Design the fixed base of a linear feed stage, 390 mm long between two end plates. Datum: the bench face, on the centreline, at the motor end.

- Bench: M5 bolts from below at x = 32.5, 132.5, 257.5 and 357.5.
- Guide rail: 12 mm wide, underside 15.5 above the bench, fifteen M3 screws at 25 pitch from x = 20. Its block is 27 wide, with its underside at 18.5. The carriage passes at 22.
- Each end plate: two M4 screws at y = ±12, z = 8.3, and two 3 mm dowels, 4 deep, at y = ±16.5, z = 3.8.
- Connector case on the +y side, which lies at y = 20: tongues 5.2 high and 4 deep at z = 13.3, with M3 screws at x = 268 and 376.

Feed thrust reaches 311 N. Keep it light, as the stage is lifted by hand. Five a year, with no dies.

An extrusion would suit this section, but five a year pay for no die, so I mill it from 40 × 20 flat bar in 6061-T6, down to 19 high.

The rail sits in a groove 12.1 wide, which keeps it straight. Beside it the top is cut to z = 18 over a width of 29, which leaves the guide block 0.5 below and 1 each side. The side grooves are plain, 5.5 × 4.5, because a T-slot's undercut would need another cutter and the case only needs a tongue seat and two threads.

The bench threads end 11.6 up and the rail's threads reach down to 8.5, so they would meet if they shared a place. The bench positions fall midway between rail holes. Two pockets in the underside, 350 × 12 × 8, save about 180 g. They leave a 10 mm web in the middle for the threads and stop 20 short of the ends, clear of the plates' screws.

The part in CadQuery (millimetres):

```python
"""Feed profile."""

import cadquery as cq

PITCH = {2.5: 0.45, 3: 0.5, 4: 0.7, 5: 0.8}
RUN_OUT = 2  # pitches that a blind hole is drilled past its thread
DOWEL_PRESS = 0.01
REAM_STOCK, REAM_RUN_OUT = 0.2, 0.6
RAIL_W = 12
RAIL_PITCH = 25
RAIL_GROOVE = RAIL_W + 0.1
RAIL_SEAT = 15.5
PROFILE_L, PROFILE_W, PROFILE_H = 390, 40, 19  # milled from flat bar 40 x 20
CHANNEL_W, CHANNEL_Z = 20, 17
LEDGE_W, LEDGE_Z = 29, 18  # room for the guide block
FLUTE_Y, FLUTE_W, FLUTE_Z = 13.5, 2, 17.5
SIDE_SLOT_Z, SIDE_SLOT_W, SIDE_SLOT_DEEP = 13.3, 5.5, 4.5  # plain grooves, without a T-slot's undercut
PROFILE_POCKET, PROFILE_POCKET_Y = (350, 12, 8), 11  # in the underside
BENCH_X, BENCH_THREAD = (32.5, 132.5, 257.5, 357.5), 10  # M5, for the bench's bolts
PORT_Y, PORT_Z, PORT_THREAD = 12, 8.3, 10  # the screws of the end plates
FEED_DOWEL, FEED_DOWEL_Y, FEED_DOWEL_Z = (3, 8), 16.5, 3.8  # two set each plate, and so the screw's axis, on the profile
PLATE_T = 8
FEED_RAIL_HOLES = 15
FEED_RAIL_THREAD = 6
CASE_X = 330
CASE_L = 96
CASE_EAR = 12
CASE_THREAD = 7.3
X = (1, 0, 0)
Z = (0, 0, 1)
NX = (-1, 0, 0)


def row(count, pitch, middle=0):
    return [middle + (k - (count - 1) / 2) * pitch for k in range(count)]


def tapped(places, d, depth):
    """A blind metric thread, with the tap drill's run-out below it."""
    return places.cboreHole(d - PITCH[d], d, depth, depth + RUN_OUT * PITCH[d])


def reamed(places, d, depth):
    """A blind dowel hole, with the drill's run-out below it."""
    return places.cboreHole(round(d - REAM_STOCK, 1), d, depth, depth + REAM_RUN_OUT)


FEED_RAIL_X = row(FEED_RAIL_HOLES, RAIL_PITCH, PROFILE_L / 2)
PORTS = [(PORT_Z, y) for y in (-PORT_Y, PORT_Y)]
FEED_DOWELS = [(FEED_DOWEL_Z, y) for y in (-FEED_DOWEL_Y, FEED_DOWEL_Y)]
CASE_SCREW_X = row(2, CASE_L + CASE_EAR)

half = [
    (PROFILE_W / 2, 0),
    (PROFILE_W / 2, SIDE_SLOT_Z - SIDE_SLOT_W / 2),
    (PROFILE_W / 2 - SIDE_SLOT_DEEP, SIDE_SLOT_Z - SIDE_SLOT_W / 2),
    (PROFILE_W / 2 - SIDE_SLOT_DEEP, SIDE_SLOT_Z + SIDE_SLOT_W / 2),
    (PROFILE_W / 2, SIDE_SLOT_Z + SIDE_SLOT_W / 2),
    (PROFILE_W / 2, PROFILE_H),
    (LEDGE_W / 2, PROFILE_H),
    (LEDGE_W / 2, FLUTE_Z),  # the flute runs along the ledge's wall
    (FLUTE_Y - FLUTE_W / 2, FLUTE_Z),
    (FLUTE_Y - FLUTE_W / 2, LEDGE_Z),
    (CHANNEL_W / 2, LEDGE_Z),
    (CHANNEL_W / 2, CHANNEL_Z),
    (RAIL_GROOVE / 2, CHANNEL_Z),
    (RAIL_GROOVE / 2, RAIL_SEAT),  # seat of a size 12 rail
]
profile = (
    cq.Workplane("YZ")
    .polyline(half + [(-y, z) for y, z in reversed(half)])
    .close()
    .extrude(PROFILE_L)
)

pockets = (
    cq.Workplane("XY")
    .pushPoints([(PROFILE_L / 2, -PROFILE_POCKET_Y), (PROFILE_L / 2, PROFILE_POCKET_Y)])
    .slot2D(*PROFILE_POCKET[:2])
    .extrude(PROFILE_POCKET[2])
)
profile = profile.cut(pockets)

underside = profile.copyWorkplane(cq.Workplane("YX"))
profile = tapped(underside.pushPoints([(0, x) for x in BENCH_X]), 5, BENCH_THREAD)

seat = profile.copyWorkplane(cq.Workplane("XY", origin=(0, 0, RAIL_SEAT)))
profile = tapped(seat.pushPoints([(x, 0) for x in FEED_RAIL_X]), 3, FEED_RAIL_THREAD)

for x, way in ((0, NX), (PROFILE_L, X)):
    end = cq.Workplane(cq.Plane(origin=(x, 0, 0), xDir=Z, normal=way))
    profile = tapped(profile.copyWorkplane(end).pushPoints(PORTS), 4, PORT_THREAD)
    profile = reamed(profile.copyWorkplane(end).pushPoints(FEED_DOWELS), FEED_DOWEL[0] - DOWEL_PRESS, FEED_DOWEL[1] / 2)

side = profile.copyWorkplane(
    cq.Workplane("ZX", origin=(CASE_X - PLATE_T, PROFILE_W / 2 - SIDE_SLOT_DEEP, SIDE_SLOT_Z))
)
profile = tapped(side.pushPoints([(0, x) for x in CASE_SCREW_X]), 3, CASE_THREAD)

result = profile
```
